An electric actuator that lifts a sweeper's side brush needs a fixed point on the chassis, and this part provides it. The actuator's fork has a slot 8.6 mm wide and a 10 mm pin, and there is room in the slot for 24 mm of material on the actuator's side of the pin. Measured from the pin, the flat underside of a steel cross tube lies 48 mm above; the tube is 60 mm wide, with 4 mm corner radii, and is centred over the pin. The actuator lies almost level, square to the tube, tilts a little as it works, and pushes or pulls with up to 1,000 N. The place is open to road spray. Two per machine makes 400 a year.

The fork's 8.6 mm slot suits 8 mm plate, which leaves 0.3 mm on each side. The part is one flat piece of S235, laser cut, welded on edge under the tube and powder coated with the chassis.

The highest bending is at the weld: 1,000 N × 48 mm = 48 N m. The plate is 42 mm long there, so the stress is 48,000 / (8 × 42² / 6) = 20 MPa. That length also fits on the 52 mm of flat between the tube's corner radii.

Toward the pin the plate narrows to 30 mm, with 14 mm corner radii. It reaches only about 16 mm past the pin on the actuator's side, well inside the fork's 24 mm, so the fork can tilt.

The hole is 10.3 mm, so the pin goes in by hand after coating. Pressure in it is 1,000 / (10 × 8) = 12.5 MPa, low enough to do without a bush.

CAD program (OpenSCAD, mm):

```openscad
// Brush anchor. X runs rearward, toward the actuator, and Z up from the paving; the pin's axis is at x = 425, z = 420, and the plate's middle at y = 0.

$fn = 96;

PLATE = 8;
TUBE_H = 40;
DECK = 508;
UNDER = DECK - TUBE_H;
CROSSES = [425, 665, 1120];
BRUSH_ANCHOR = [CROSSES[0], 420];
EYE_HOLE = 10.3;

x = BRUSH_ANCHOR[0];
z = BRUSH_ANCHOR[1];
foot = z - 15;
round_r = 14;
eps = 0.01;

// How far each side leans out from the vertical, in degrees.
lean_front = atan((22 - 15) / (UNDER - foot));
lean_rear = atan((20 - 15) / (UNDER - foot));

function arc(centre, r, from, to, steps = 24) =
    [for (i = [0 : steps])
        let (a = from + (to - from) * i / steps)
        centre + r * [cos(a), sin(a)]];

// The plate's outline in x and z, its two lower corners rounded.
module outline() {
    front = [x - 15 + round_r / tan((90 + lean_front) / 2), foot + round_r];
    rear = [x + 15 - round_r / tan((90 + lean_rear) / 2), foot + round_r];
    polygon(concat(
        [[x - 22, UNDER]],
        arc(front, round_r, 180 + lean_front, 270),
        arc(rear, round_r, 270, 360 - lean_rear),
        [[x + 20, UNDER]]
    ));
}

rotate([90, 0, 0])
    difference() {
        linear_extrude(height = PLATE, center = true)
            outline();
        translate([x, z, 0])
            cylinder(d = EYE_HOLE, h = PLATE + 2 * eps, center = true);
    }
```
